A breaker's short-circuit release needs a fixed pole piece that attracts the plunger and guides the rod which the plunger drives. Heights are along the axis from the yoke leg's inner face.

- Yoke leg: 1.21 mm thick, below 0, with a 4.1 mm hole. The part must be fixed there for good.
- Bobbin: slips over the part from above and must hold on it. Its bore is 6.28 mm at 0 and narrows by 0.5 degrees a side.
- Plunger: 5.7 mm in diameter, its face at 9.7 at rest. It must stop on this part after 2.9 mm.
- Rod: 1.8 mm, passing right through and out below. Its head, 3.1 mm wide and 1 thick, lies on the plunger's face.
- Return spring around the rod: 3.0 mm outside, 7 long at rest.
- 400,000 a year; it takes the plunger's blow at every short circuit.

The part must conduct flux, take blows and be riveted, so it is soft C10C steel, cold headed with almost no scrap.

The plunger has to stop after 2.9 mm, so the pole face lies at 6.8. The spring and the rod's head need 8 mm below the resting plunger, which puts the spring's seat at 1.7, inside the core. A 3.4 mm counterbore from there to the face takes both, and still leaves about 1.4 mm of steel around it. Below the seat a 2.1 mm bore guides the 1.8 mm rod.

The 4 mm neck goes through the yoke and is spread to a 4.8 mm head, 0.35 thick, against the 6.3 mm shoulder. The neck's wall is 0.95 mm, enough to upset without closing the bore.

The outside tapers slightly, less than the bobbin's bore does, so the bobbin grips along the core's length. A chamfer at the face leads it on.

The model, in build123d:

```python
"""Core."""

from math import atan2, cos, degrees, dist, hypot, radians, sin, tan
from build123d import *

def polar(r, angle, centre=(0, 0)):
    return centre[0] + r * cos(radians(angle)), centre[1] + r * sin(radians(angle))


def heading(a, b):
    return degrees(atan2(b[1] - a[1], b[0] - a[0]))


STRIP_T = 1.21
PLUNGER_SPRING = (0.25, 3, 7, 9.6, 7)
CORE_D = 6.3
CORE_L = 6.8
NECK_D = 4
STROKE = 2.9
STRIKER_D = 1.8


def turn_at(a, b, c):
    return (heading(b, c) - heading(a, b) + 180) % 360 - 180


def outline(*corners):
    """A face through corners (x, y) or (x, y, radius)."""
    marks = []
    for a, b, c in zip(corners[-1:] + corners[:-1], corners, corners[1:] + corners[:1]):
        r, turn = b[2] if len(b) > 2 else 0, turn_at(a, b, c)
        back, inward = r * tan(radians(abs(turn) / 2)), heading(a, b) + turn / 2 + (90 if turn > 0 else -90)
        marks.append([polar(back, heading(b, a), b), polar(hypot(r, back) - r, inward, b), polar(back, heading(b, c), b)])
    arcs = [Edge.make_three_point_arc(*m) for m in marks if dist(m[0], m[2]) > 1e-6]
    lines = [Edge.make_line(m[2], n[0]) for m, n in zip(marks, marks[1:] + marks[:1]) if dist(m[2], n[0]) > 1e-6]
    face = Face(Wire.combine(lines + arcs)[0])
    return face if face.normal_at().Z > 0 else -face


def turned(*corners):
    """A half section (r, z) revolved about z."""
    return Solid.revolve(Plane.XZ * outline(*corners), 360, Axis.Z)


def core_section(staked):
    bore, seat, neck = STRIKER_D / 2 + 0.15, CORE_L + STROKE - 1 - PLUNGER_SPRING[4], NECK_D / 2
    end = [(bore, -STRIP_T - 0.35), (neck + 0.4, -STRIP_T - 0.35), (neck + 0.4, -STRIP_T), (neck, -STRIP_T)]
    if not staked:
        end = [(bore, -STRIP_T - 0.57), (neck, -STRIP_T - 0.57)]
    return [*end, (neck, 0), (CORE_D / 2, 0), (CORE_D / 2 - 0.04, CORE_L - 0.4), (CORE_D / 2 - 0.3, CORE_L), (1.7, CORE_L), (1.7, seat), (bore, seat)]


staked = True

with BuildPart() as core:
    add(turned(*core_section(staked)))

result = core.part
```
